Job: carry the output shaft of a joint-training machine at the front of its drive drum.

All stations are measured from the drum's front face, positive toward the patient.
- Drum: bore 172 mm, outside 202 mm. Six M6 threads on a 187 mm circle, the first at 30 degrees; two 8 mm dowels on the same circle at 0 and 180 degrees.
- Shaft bearings: two taper roller bearings 30209 (45 x 85 x 20.75), back to back, cup backs at -15 and -5 mm.
- Shaft seal 90 x 110 x 12, from +25 to +37 mm.
- A dial seats at +20 mm and centres on a 126 mm diameter. The six screws and two dowels pass through to it.
- An angle sensor hangs at -34 mm on two M3 screws, 49 mm from the axis, 10 degrees either side of the bottom.
- Load: 3,420 N across the shaft, 293 mm ahead of the face. A rare blow on the dial adds 2,360 N m about the axis.
- The head is lifted by hand, so mass counts. 200 a year.

Everything here is round and concentric, so the housing is turned from 6061-T6 bar and anodised. Aluminium keeps the lifted mass down.

A shoulder of 74 mm bore and 10 mm length separates the two cups and sets their backs. The seats are 84.96 mm, a press fit. Around the rear one stands 12.5 mm of wall, which also gives the sensor's M3 threads their metal.

A 5 mm long register of 171.92 mm centres the housing in the drum. The flange is 202 mm across, flush with the drum, and 20 mm thick to bring the dial to its station. The shaft load tips it with 3,420 x 0.293 = 1,000 N m. Over six screws that is at most 4 x 1,000 / (6 x 0.187) = 3.6 kN each.

The blow puts 2,360 / 0.187 = 12.6 kN on each dowel, 79 MPa over the flange's 20 mm. The dowel holes are reamed 0.03 mm over, so that the housing slides on.

The model, in CadQuery:

```python
"""Bearing housing. The drum's front face lies at z = 212 here, so a station of the brief is z - 212; z points toward the patient, and y up."""

import cadquery as cq

PITCH = {3: 0.5, 4: 0.7, 5: 0.8, 6: 1, 8: 1.25, 10: 1.5, 12: 1.75, 16: 2, 20: 2.5}
TAP_DRILL = {3: 2.5, 4: 3.3, 5: 4.2, 6: 5, 8: 6.8, 10: 8.5, 12: 10.2, 16: 14, 20: 17.5}
CLEAR = {3: 3.4, 4: 4.5, 5: 5.5, 6: 6.6, 8: 9, 10: 11, 12: 13.5}
DOWEL_SLIP = 0.03
DRUM_D = 202
DRUM_Z1 = 212
DRUM_FRONT_BORE = 172
TAPER, TAPER_BACKS = (45, 85, 20.75), (197, 207)  # 30209, back to back
TAPER_SEAT = TAPER[1] - 0.04
HOUSING_Z0, HOUSING_Z1, NOSE_D, SEAL, SEAL_Z = 178, 250, 126, (90, 110, 12), 237
DIAL_WEB = 232
DIAL_PCD = 187
DIAL_DOWELS = [(-DIAL_PCD / 2, 0), (DIAL_PCD / 2, 0)]

edge = 0.8  # chamfer of the square outside corners
spigot_r = (DRUM_FRONT_BORE - 0.08) / 2
seat_r = TAPER_SEAT / 2
seal_r = SEAL[1] / 2

# The half section, as (radius, z) points
profile = [
    # outside, from the back to the nose
    (55 - edge, HOUSING_Z0),
    (55, HOUSING_Z0 + edge),
    (55, DRUM_Z1 - 5),
    (spigot_r - edge, DRUM_Z1 - 5),
    (spigot_r, DRUM_Z1 - 5 + edge),
    (spigot_r, DRUM_Z1),
    (DRUM_D / 2 - edge, DRUM_Z1),
    (DRUM_D / 2, DRUM_Z1 + edge),
    (DRUM_D / 2, DIAL_WEB - edge),
    (DRUM_D / 2 - edge, DIAL_WEB),
    (NOSE_D / 2, DIAL_WEB),
    (NOSE_D / 2, HOUSING_Z1 - edge),
    (NOSE_D / 2 - edge, HOUSING_Z1),
    # inside, from the seal to the back
    (seal_r + edge, HOUSING_Z1),
    (seal_r, HOUSING_Z1 - edge),
    (seal_r, SEAL_Z),
    (50 + edge, SEAL_Z),
    (50, SEAL_Z - edge),
    (50, 228),
    (seat_r + edge, 228),
    (seat_r, 228 - edge),
    (seat_r, TAPER_BACKS[1]),
    (37 + edge, TAPER_BACKS[1]),
    (37, TAPER_BACKS[1] - edge),
    (37, TAPER_BACKS[0] + edge),
    (37 + edge, TAPER_BACKS[0]),
    (seat_r, TAPER_BACKS[0]),
    (seat_r, HOUSING_Z0 + edge),
    (seat_r + edge, HOUSING_Z0),
]

housing = cq.Workplane("XZ").polyline(profile).close().revolve(360, (0, 0), (0, 1))

# Dial bolts and dowels
dial_holes = (
    cq.Workplane("XY", origin=(0, 0, DRUM_Z1))
    .polarArray(DIAL_PCD / 2, 30, 360, 6)
    .circle(CLEAR[6] / 2)
    .extrude(DIAL_WEB - DRUM_Z1)
    .pushPoints(DIAL_DOWELS)
    .circle((8 + DOWEL_SLIP) / 2)
    .extrude(DIAL_WEB - DRUM_Z1)
)

# Read head screws: blind threads, drilled two pitches deeper
read_head_screws = (
    cq.Workplane("XY", origin=(0, 0, HOUSING_Z0))
    .polarArray(49, -100, 20, 2)
    .circle(3 / 2)
    .extrude(8)
    .polarArray(49, -100, 20, 2)
    .circle(TAP_DRILL[3] / 2)
    .extrude(8 + 2 * PITCH[3])
)

result = housing.cut(dial_holes).cut(read_head_screws)
```
